- Each toy has two of these: they join the ends of a row of three AA cells to the supply wires. One meets a plus pole. The other carries a coil spring that presses on a minus end.
- Datum: the battery bay's floor and the cell's axis, which is 7.4 mm above it.
- The bay's end wall has a slot 9.94 mm wide and 0.5 mm thick between two posts, open at the top, 16.5 mm high. The posts' lips stand 1 mm in front of it.
- Below it, the 1.6 mm floor has an opening of 3.6 × 1.1 mm for the connection to a wire behind.
- The spring is 3.9 mm inside and presses with about 5 N. It is soldered on.
- Current: 0.54 A on average, 1.3 A at motor start.
- It must stay put when cells are changed, and resist damp hands.
- 200,000 a year.

One shape serves both ends if its contact point suits a pole and a spring alike. I stamp it from 0.4 mm brass, which conducts and solders well, and nickel plate it against corrosion.

The plate is 10 mm wide and 14.8 mm high, so it goes down the slot with a light press and stays below the posts' tops. Near the top, small barbs stand out 0.2 mm on both edges and bite into the plastic, so changing cells does not lift it.

A dimple, 0.6 mm high, lies on the cell's axis. It brings the metal forward to the plus pole, between the lips. Its base is 3.8 mm across, which centres the 3.9 mm spring for soldering.

A tag 3 mm wide and 6 mm long goes through the floor and leaves 4.4 mm behind it, with a 1.2 mm hole for the wire. A 1.5 mm hole near the top takes the press tool's pilot.

CAD program (FreeCAD, mm):

```python
"""Terminal contact."""

import math

import FreeCAD as App
import Part
from FreeCAD import Vector

CELL_PITCH = 15
CELL_Y = 26.3
BAY_FLOOR_Y = 18.9
CONTACT_T, CONTACT_W, CONTACT_H, TAG_W, TAG_L = 0.4, 10, 14.8, 3, 6
DIMPLE_D, DIMPLE_H = 2.6, 0.6
CONTACT_BARB = ((0, 9.5), (0.2, 11.5), (0, 11.7))  # (out, up) on both edges; it bites into the slot


def rod(start, end, d, draft=0.0):
    """A round pin of diameter d at its start, which widens by the draft toward its end."""
    start = Vector(*start)
    way = Vector(*end) - start
    if draft:
        return Part.makeCone(d / 2, d / 2 + way.Length * math.tan(math.radians(draft)), way.Length, start, way)
    return Part.makeCylinder(d / 2, way.Length, start, way)


def rod_z(x, y, z0, z1, d, draft=0.0):
    return rod((x, y, z0), (x, y, z1), d, draft)


def contact_length(cells):
    return CONTACT_W + CELL_PITCH * (cells - 1)


def contact_corners(cells):
    """A contact's outline (u, v, corner radius): u along the bay's end, v up from its floor. A single one has a solder tag."""
    half, tag = contact_length(cells) / 2, TAG_W / 2
    edge = [(half, 0, 0.5), *((half + out, up, 0) for out, up in CONTACT_BARB), (half, CONTACT_H, 1)]
    return [*edge, *((-u, v, radius) for u, v, radius in edge[::-1]), *([(-tag, 0, 0.3), (-tag, -TAG_L, 1), (tag, -TAG_L, 1), (tag, 0, 0.3)] if cells == 1 else [])]


CONTACT_PILOT, TAG_HOLE = (1.5, CONTACT_H - 2.2), (1.2, 1.6 - TAG_L)  # diameter, v


def dimple_places(cells):
    return [((k - (cells - 1) / 2) * CELL_PITCH, CELL_Y - BAY_FLOOR_Y) for k in range(cells)]


cells = 1

corners = contact_corners(cells)
points = [Vector(u, v, 0) for u, v, radius in corners]
flat = Part.Face(Part.makePolygon(points + points[:1]))
plate = flat.extrude(Vector(0, 0, CONTACT_T))

for u, v, radius in corners:
    if radius:
        middle = Vector(u, v, CONTACT_T / 2)
        plate = plate.makeFillet(radius, [e for e in plate.Edges if e.CenterOfMass.distanceToPoint(middle) < 1e-4])

for d, v in (CONTACT_PILOT, TAG_HOLE)[:3 - cells]:
    plate = plate.cut(rod_z(0, v, -1, CONTACT_T + 1, d))

for u, v in dimple_places(cells):
    plate = plate.fuse(rod_z(u, v, -DIMPLE_H, 0, DIMPLE_D, 45))
    plate = plate.cut(rod_z(u, v, CONTACT_T - DIMPLE_H, CONTACT_T, DIMPLE_D, 45))

result = plate.removeSplitter()
Part.show(result)
```
